This wall closes one long side of a sealed oil tank. It has to cool the oil and also make room for it as it warms.

- Datum: outer face y = 0, middle x = 0. The tank plates below and above end at z = -5 and z = 705; the wall laps behind both, and is welded there.
- It meets the end walls at x = ±505. Corner angles cover the outside from x = ±484 outward.
- It may stand out 320 at most.
- Heat: 2300 W to still air, with the oil at most 60 K warmer. Count on 5.5 W/m²K.
- It must take up 11.2 litres of swelling oil elastically. A rare surge of 0.35 bar may bulge it but not open it.
- Outdoors; oil inside.
- 1000 a year.

2300 W at 60 K and 5.5 W/m²K needs 7.0 m², ten times the flat wall. Hollow fins give it: 21 of them, 260 deep and 700 high, have 7.6 m² and bring the rise down to 55 K.

They are folded from one coil of 1.2 mm DC01, a soft steel that takes the tight folds, and their ends are welded shut. The pitch of 45 leaves 36.6 of air between fins, and each holds a 6 mm gap of oil.

Thin, wide faces also do the breathing. 11.2 litres spread over 7.6 m² is a mean bulge of only 1.5 mm. The stress at the folds, then and at 0.35 bar, is to be tested.

A flat rim of 25 runs on above and below the fins. It laps 20 behind the tank plates and leaves 5 clear of the fin ends, so the weld runs through unbroken. The outer fins end 30 short of the corner angles.

The part in build123d (millimetres):

```python
"""Long fin wall."""

from build123d import *

WALL_X = 505
LONG_FINS = 21
FIN_PITCH = 45
FIN_DEPTH, FIN_H = 260, 700
FIN_T, FIN_GAP, FIN_TIP_R = 1.2, 6, 3
FIN_RIM = 25  # the wall's flat edges, which lap behind the tank plates below and above
FIN_W = FIN_GAP + 2 * FIN_T


def outline(points, plane=Plane.XZ):
    """A closed outline; a third number rounds that corner."""
    with BuildSketch(plane) as sketch:
        Polygon(*[p[:2] for p in points], align=None)
        for u, v, radius in (p for p in points if len(p) == 3):
            fillet(sketch.vertices().sort_by_distance((u, v, 0))[0], radius)
    return sketch.sketch


count = LONG_FINS
length = 2 * WALL_X

with BuildPart() as part:
    with Locations((0, 0, -FIN_RIM)):
        Box(length, FIN_T, FIN_H + 2 * FIN_RIM, align=(Align.CENTER, Align.MAX, Align.MIN))
    # the fins' pinched ends are closed square
    for wall, mode in ((0, Mode.ADD), (FIN_T, Mode.SUBTRACT)):
        x, y, r = FIN_W / 2 - wall, FIN_DEPTH - wall, FIN_TIP_R - wall
        fin = outline([(-x, -FIN_T), (x, -FIN_T), (x, y, r), (-x, y, r)], Plane.XY)
        with BuildSketch(Plane.XY.offset(wall)):
            with GridLocations(FIN_PITCH, 0, count, 1):
                add(fin)
        extrude(amount=FIN_H - 2 * wall, mode=mode)

result = part.part
```
